Design the wheel that presses a rubber track to the ground. The datum is the wheel's middle, on its axis.

- Track: 230 mm wide, with its smooth inner face 70 mm below the axis. Two rows of guide horns stand 20 mm up from it and together span 60 mm about the middle.
- Bearings: two sealed 6205 (25 × 52 × 15), whose outer faces lie 80 mm either side of the middle. The fixed axle between them is 32 mm thick.
- Next wheel: its axis is 150 mm away.

A wheel normally carries 1.6 kN. Design for 10 kN, when one wheel meets a stone and takes the whole track unit with shock. It turns at about 400 rpm in grit and water. Yearly need: 480.

The wheel has to roll on both sides of the horns without touching them. It is turned from C45 hollow bar, because grit between track and wheel wears the treads. The price is weight, about 12.6 kg each.

Two treads of 140 mm diameter and 46 mm width leave a 68 mm groove between them. That gives the horns 4 mm on each side. The groove's floor is 92 mm in diameter, 4 mm clear of the horn tips. Neighbouring wheels stay 10 mm apart.

The bore is 44 mm, which clears the 32 mm axle and leaves a 4 mm shoulder for each bearing's outer ring. The seats are 15 mm deep and 0.02 mm under 52 mm, so that the turning outer rings are held tight. The waist still has a 24 mm wall.

The outer tread edges are chamfered 4 mm, to spare the rubber when the robot turns on the spot. The wheel is painted with its seats masked.

CAD program (OpenSCAD, mm):

```openscad
// Road wheel.

$fn = 192;

LEAD = 1;  // lead-in chamfer on turned pieces
SNUG = 0.02;
ROLLER_R = 70;
WHEEL_L = 160;
WHEEL_GROOVE = 68;
WHEEL_BEARING = [25, 52, 15];
WHEEL_BORE = 44;

// Two treads that straddle the track's horns, and a bearing seat at each end.
module wheel(r, hub) {
    seat = WHEEL_BEARING[1] - SNUG;
    deep = WHEEL_BEARING[2];
    end = WHEEL_L / 2;
    groove = WHEEL_GROOVE / 2;
    half = [
        [WHEEL_BORE / 2, end - deep],
        [seat / 2, end - deep],
        [seat / 2, end - LEAD],
        [seat / 2 + LEAD, end],
        [r - 4, end],
        [r, end - 4],
        [r, groove],
        [hub, groove]
    ];
    rotate_extrude()
        polygon(concat(
            half,
            [for (i = [len(half) - 1 : -1 : 0]) [half[i][0], -half[i][1]]]
        ));
}

wheel(ROLLER_R, 46);
```
